- The bar that carries a robot gripper's finger out from its sliding jaw. Two jaws a robot, 80 bars a year.
- Datum: the jaw's flat underside, on its centre line; x outward from the inner end of a side block.
- Jaw: four M4 threads at x 14 and 26, y ±7.5, screwed from below.
- Side block, x 0 to 36, with a channel 41 mm wide round the bar. Its M3 screws enter from both sides at x 8 and 28, 4.5 mm below the datum.
- A tee bar butts on at x 64, with M3 screws along x at y ±13.5, 4.5 mm below the datum.
- The finger's bracket lies under the bar, with M4 screws from below at x 43 and 57, y 0.
- Load: a carrier pushes the finger outward with up to 330 N, 80 mm below the bar.
- Room below the jaw: 25 mm.
- Cleanroom; it moves above closed wafer carriers.

The finger turns its 330 N into a bending moment of 330 × 0.08 = 26 N m, the same all along the bar. So I want a plain, wide section: 64 × 40.9 × 9 mm, milled from 6061 and black anodised.

The weakest place is the row of jaw screws. Their heads are sunk 4.5 mm from below, in counterbores 8 mm wide. Counting only the 24.9 mm of width that these leave, the stress is 26,400 / (24.9 × 9² / 6) = 79 MPa, well within the alloy's strength.

The side and end screws lie 4.5 mm below the jaw, which is the middle of a 9 mm bar. That leaves 3 mm of metal above and below each M3 thread. These threads are 7 mm deep. The two M4 threads for the bracket go right through.

Each side also has three blind 3 mm holes.

The width is 40.9 mm, +0/−0.05, measured over the anodising. A bar of 41 mm would be exactly as wide as the side block's channel, which leaves no play to slide the block on. This one has 0.1 to 0.15 mm, as long as the channel is no narrower than 41 mm over its own anodising; I ask that of the side block's designer.

The model, in CadQuery:

```python
"""Jaw extension. z = 0 is its underside; the brief's datum, the jaw's underside, is its top at z = 9."""

import cadquery as cq

BOTH = (-1, 1)
M3_PITCH = 0.5
M4_CLEAR, M4_SINK = 4.5, 8
JAW_XS = (34, 70)
JAW_SCREW_XS = (42, 62)
EXT_END, EXT_W, EXT_T, EXT_SPARE_XS = 98, 40.9, 9, (72, 81, 90)  # the width, +0/-0.05 over the anodising, slides into a channel of 41
EXT_SCREW_XS, EXT_SCREW_Y = (48, 60), 7.5
TEE_SCREW_Y = 13.5
BRACKET_SCREW_XS = (77, 91, 102)
SINK = 4.5

EXT_L = EXT_END - JAW_XS[0]


def along(xs, y=0):
    """Points on the extension, whose own x starts at the side block's inner end; xs count from the middle between the two jaws."""
    return [(x - JAW_XS[0], y) for x in xs]


def drill(body, plane, points, d, depth):
    return body.copyWorkplane(cq.Workplane(plane)).pushPoints(points).hole(d, depth)


def tap_m3(body, plane, points, depth):
    body = drill(body, plane, points, 3, depth)
    return drill(body, plane, points, 3 - M3_PITCH, depth + 3 * M3_PITCH)


underside = cq.Plane(origin=(0, 0, 0), xDir=(1, 0, 0), normal=(0, 0, -1))
end = cq.Plane(origin=(EXT_L, 0, EXT_T / 2), xDir=(0, 1, 0), normal=(1, 0, 0))

body = cq.Workplane("XY").box(EXT_L, EXT_W, EXT_T, centered=(False, True, False))

# screws up through the extension, heads sunk in the underside
body = (
    body.copyWorkplane(cq.Workplane(underside))
    .pushPoints([p for s in BOTH for p in along(EXT_SCREW_XS, s * EXT_SCREW_Y)])
    .cboreHole(M4_CLEAR, M4_SINK, SINK)
)

# tapped holes for the tee and the bracket
body = tap_m3(body, end, [(s * TEE_SCREW_Y, 0) for s in BOTH], 7)
body = drill(body, underside, along(BRACKET_SCREW_XS[:2]), 4, EXT_T)

# tapped holes for the side block, and spare holes, in both sides
for s in BOTH:
    side = cq.Plane(origin=(0, s * EXT_W / 2, EXT_T / 2), xDir=(1, 0, 0), normal=(0, s, 0))
    body = tap_m3(body, side, along(JAW_SCREW_XS), 7)
    body = drill(body, side, along(EXT_SPARE_XS), 3, 4)

result = body
```
